- Connects two fork tines to a robot's tool flange.
- Datum: flange axis on the flange's face; y up when the fork is level.
- Flange, ISO 9409-1-100-6-M8: a 63 mm centring ring standing out 5.8 mm; six M8 threads on a 100 mm circle, the first at 30°; an 8 mm dowel at (50, 0).
- Tines: 20 mm thick steel, 72 mm deep at the root and 485 mm long, 4 kg each. They butt against the front at x ±175, top edge at y +14. Each has two M10 threads in its end, 14 and 58 mm below that edge.
- Load: 200 N on each tine, 242 mm ahead of the plate.
- The plate counts toward the robot's payload.
- Production: 60 a year. Indoors, with oil mist.

Each tine twists its half of the plate: 200 N x 242 mm plus its own weight makes about 57 N m. Stiffness against that twist sets the thickness, and payload sets the material.

In 6061 aluminium, 400 x 130 x 20 mm weighs about 2.7 kg. The part that stands free of the flange turns by about 0.0008 rad, so a tine's tip sinks 0.4 mm. The same plate in steel would weigh nearly three times as much.

It is sawn from flat bar and milled from both sides. The back has a 63 mm recess, 6 mm deep, over the centring ring, and a reamed hole for the dowel. Six M8 holes are counterbored 8 mm from the front, so their heads lie flush between the tines. Four plain 11 mm holes take the tines' screws from behind. Five more M8 clearance holes lie on the flange's circle. The edges are broken by 0.4 mm.

The model, in build123d:

```python
"""Fork plate."""

import math
from typing import NamedTuple
from build123d import *

PITCH = {3: 0.5, 4: 0.7, 5: 0.8, 6: 1, 8: 1.25, 10: 1.5, 12: 1.75, 16: 2, 20: 2.5}  # ISO 261
CLEAR = {3: 3.4, 4: 4.5, 5: 5.5, 6: 6.6, 8: 9, 10: 11, 12: 13.5, 16: 17.5, 20: 22}  # ISO 273
SINK = {4: 8, 5: 10, 6: 11, 8: 15, 10: 18, 12: 20, 16: 26, 20: 33}  # DIN 974
LEAD_IN = 0.5
EDGE = 0.4


class Holes(NamedTuple):
    """Like holes in a face whose z points out of the metal. kind: clear, plain, tap, tap through, ream, ream to the floor or ream through."""
    face: Plane
    spots: list
    kind: str
    size: float
    depth: float
    sunk: float = 0
    chamfer: float = 0


def polar(r, angle):
    return r * math.cos(math.radians(angle)), r * math.sin(math.radians(angle))


def ring(d, count, start=0):
    return tuple(polar(d / 2, start + 360 * k / count) for k in range(count))


def grid(xs, ys):
    return [(x, y) for x in xs for y in ys]


def both(v, centre=0):
    return centre - v, centre + v


def down(plane, z, spots, *how):
    """Holes that start at height z over a plane and run toward -z."""
    return Holes(plane.offset(z), list(spots), *how)


def up(plane, z, spots, *how):
    """Holes that start at height z over a plane and run toward +z."""
    return Holes(Plane(plane.offset(z).origin, plane.x_dir, -plane.z_dir), [(u, -v) for u, v in spots], *how)


XY = Plane.XY
FLANGE_RECESS = 63
TOOL_SPOTS, TOOL_DOWEL = ring(100, 6, 30), [(50, 0)]
FORK_PLATE, TINE_Y, TINE_TOP = (400, 130, 20), 175, 14
TINE_SCREWS = (-14, -58)
FORK_HOLES = {
    "flange": down(XY, FORK_PLATE[2], TOOL_SPOTS, "clear", 8, FORK_PLATE[2], 8, LEAD_IN),
    "spare": down(XY, FORK_PLATE[2], ring(100, 6)[1:], "clear", 8, FORK_PLATE[2], 0, LEAD_IN),
    "dowel": up(XY, 0, TOOL_DOWEL, "ream through", 8, FORK_PLATE[2]),
    "tines": up(XY, 0, grid(both(TINE_Y), [TINE_TOP + v for v in TINE_SCREWS]), "clear", 10, FORK_PLATE[2]),
}


def outline(points, plane=XY):
    """A closed sketch; a third number rounds that corner."""
    with BuildSketch(plane) as sketch:
        Polygon(*[p[:2] for p in points], align=None)
        for p in points:
            if len(p) > 2:
                fillet(min(sketch.vertices(), key=lambda v: math.dist((v.X, v.Y), p[:2])), p[2])
    return sketch.sketch


def oblong(plane, length, width, radius=0, at=(0, 0)):
    with BuildSketch(plane) as sketch:
        with Locations(at):
            RectangleRounded(length, width, radius) if radius else Rectangle(length, width)
    return sketch.sketch


def turn(points, plane=XY, mode=Mode.ADD):
    """Revolves (radius, height) points about a plane's z."""
    revolve(outline(points, Plane(plane.origin, plane.x_dir, -plane.y_dir)), Axis(plane.origin, plane.z_dir), mode=mode)


def seat(plane, d, mouth, floor):
    """A bore with a lead-in at its mouth."""
    lead = math.copysign(LEAD_IN, floor - mouth)
    turn([(0, mouth), (d / 2 + LEAD_IN, mouth), (d / 2, mouth + lead), (d / 2, floor), (0, floor)], plane, Mode.SUBTRACT)


def block(plane, length, width, z0, z1, radius=0, at=(0, 0), mode=Mode.ADD):
    extrude(oblong(plane.offset(z0), length, width, radius, at), z1 - z0, dir=plane.z_dir, mode=mode)


def break_edges(part, *planes):
    """Chamfers the square outside edges of a part: all, or those round its faces in these planes."""
    faces = {}
    for face in part.faces():
        for edge in face.edges():
            faces.setdefault(edge, []).append(face)
    rims = [edge for plane in planes for face in part.faces().filter_by(plane) if abs(plane.to_local_coords(face.center()).Z) < 0.01 for edge in face.outer_wire().edges()]
    normals = {edge: [face.normal_at(edge @ 0.5) for face in faces[edge]] for edge in rims or faces}
    chamfer([edge for edge, n in normals.items() if n[0].get_angle(n[-1]) > 60 and not part.part.is_inside(edge @ 0.5 + (n[0] - n[-1]) * 0.1)], EDGE)


def drilled(holes):
    """Diameter and full depth of the drill that makes or starts these holes."""
    if holes.kind.startswith("tap"):
        return round(holes.size - PITCH[holes.size], 2), holes.depth + 2 * PITCH[holes.size] * (holes.kind == "tap")
    if holes.kind.startswith("ream"):
        return round(holes.size) - 0.25, holes.depth + {"ream": 1, "ream to the floor": 0.1}.get(holes.kind, 0)
    return CLEAR[holes.size] if holes.kind == "clear" else holes.size, holes.depth


def drill(*patterns):
    for holes in patterns:
        core, deep = drilled(holes)
        r = core / 2 if holes.kind == "clear" else holes.size / 2
        mouth = [(SINK[holes.size] / 2, 0), (SINK[holes.size] / 2, -holes.sunk), (r, -holes.sunk)] if holes.sunk else [(r, 0)]
        if holes.chamfer:
            mouth[:1] = [(mouth[0][0] + holes.chamfer, 0), (mouth[0][0], -holes.chamfer)]
        end = [(core / 2, -holes.depth), (core / 2, -deep), (0, -deep - 0.3 * core)] if holes.kind in ("tap", "ream", "ream to the floor") else [(0, -deep)]
        cutter = Solid.revolve(Face(Wire.make_polygon([(x, 0, z) for x, z in [(0, 0), *mouth, (r, -holes.depth), *end]])), 360, Axis.Z)
        add([holes.face.location * Pos(u, v) * cutter for u, v in holes.spots], mode=Mode.SUBTRACT)


with BuildPart() as fork_plate:
    block(XY, *FORK_PLATE[:2], 0, FORK_PLATE[2])
    break_edges(fork_plate)
    seat(XY, FLANGE_RECESS, 0, 6)
    drill(*FORK_HOLES.values())

result = fork_plate.part
```
